Renters will bolt their own tools to this last turning piece of a robot's wrist, again and again. With z = 0 on the tool's seat, the pattern is fixed: a 62 mm h6 spigot 5 mm high, a 50 mm bore, eight M4 threads 8 mm deep on a 56 mm circle, and a 4 mm pin hole 6 mm deep on the same circle, midway between two threads. Behind, at z = -14, is the reducer's output: a 62 mm recess 3.5 mm deep and eight M4 threads on a 72 mm circle. A shaft seal for 100 mm diameter runs between z = -10 and -6, in coolant. The tool weighs 24 kg with its centre 100 mm out and 100 mm off axis, 33 N m at rest; peak torque is 68 N m. Make 2,000 a year.

The fixed pattern leaves a ring only 6 mm thick for the tool's threads, with 1 mm of metal on each side of an M4. Threads that thin, used at every tool change, call for steel, and so does the seal's lip. 42CrMo4 serves both. The flange is turned, drilled and tapped, induction hardened on its seal track to at least 45 HRC, so that the lip doesn't soon wear a groove, ground on its spigots and seal track, and blackened.

The body is 100 mm across and 9 mm thick, so the seal's whole width lies on it. A rear spigot, 3 mm high, centres it in the reducer's recess.

The reducer's screws go in from the front, outside the tool spigot. Their heads sink 4.5 mm, just below the 100 mm face, and clamp the other 4.5. At rest 33 N m loads the worst tool screw with 4 × 33 / (8 × 0.056) = 295 N, little for an M4.

The model, in CadQuery:

```python
"""Tool flange."""

import math
import cadquery as cq

WRIST_LENGTH = 100
PASSAGE = 50
PITCH = {4: 0.7}
CLEAR = {4: 4.5}

OUT_Z, OUT_PCD, OUT_SCREWS = 18, 72, 8

FLANGE_SEAT = 68
FLANGE_SEAL_D = 100
EDGE = 0.4

SPIGOT_H = 3
TOOL_SPIGOT, TOOL_PCD, TOOL_SCREWS, TOOL_PIN = 62, 56, 8, (0, 28)
FLANGE_FACE, FLANGE_GRIP = FLANGE_SEAT + OUT_Z - WRIST_LENGTH, 4.5  # on the reducer's output
FLANGE_TOP = -5


def blind_hole(d, depth, core_d, deep):
    """A finished hole, with the drill's deeper core and point below it."""
    r, core = d / 2, core_d / 2
    return (
        cq.Workplane("XZ")
        .polyline([
            (0, 0),
            (0, -deep - core * math.tan(math.radians(20))),
            (core, -deep),
            (core, -depth),
            (r, -depth),
            (r, 0),
        ])
        .close()
        .revolve(360, (0, 0, 0), (0, 1, 0))
    )


def make_tool_flange():
    spigot, rim, bore = (TOOL_SPIGOT - 0.02) / 2, FLANGE_SEAL_D / 2, PASSAGE / 2
    bottom = FLANGE_FACE - SPIGOT_H

    # free edges chamfered
    body = (
        cq.Workplane("XZ")
        .polyline([
            (spigot - EDGE, bottom),
            (spigot, bottom + EDGE),
            (spigot, FLANGE_FACE),
            (rim - EDGE, FLANGE_FACE),
            (rim, FLANGE_FACE + EDGE),
            (rim, FLANGE_TOP - EDGE),
            (rim - EDGE, FLANGE_TOP),
            (spigot, FLANGE_TOP),
            (spigot, -EDGE),
            (spigot - EDGE, 0),
            (bore + EDGE, 0),
            (bore, -EDGE),
            (bore, bottom + EDGE),
            (bore + EDGE, bottom),
        ])
        .close()
        .revolve(360, (0, 0, 0), (0, 1, 0))
    )

    # tool screws
    tap = blind_hole(4, 8, 3.3, 8 + 2 * PITCH[4]).val()
    screws = (
        cq.Workplane("XY")
        .polarArray(TOOL_PCD / 2, 22.5, 360, TOOL_SCREWS)
        .eachpoint(lambda loc: tap.moved(loc))
    )
    body = body.cut(screws)

    # tool pin
    body = body.cut(blind_hole(4, 6, 3.8, 6 + 1).translate((*TOOL_PIN, 0)))

    # reducer screws
    return (
        body.copyWorkplane(cq.Workplane("XY", origin=(0, 0, FLANGE_TOP)))
        .polarArray(OUT_PCD / 2, 0, 360, OUT_SCREWS)
        .cboreHole(CLEAR[4], 8, FLANGE_TOP - FLANGE_FACE - FLANGE_GRIP)
    )


result = make_tool_flange()
```
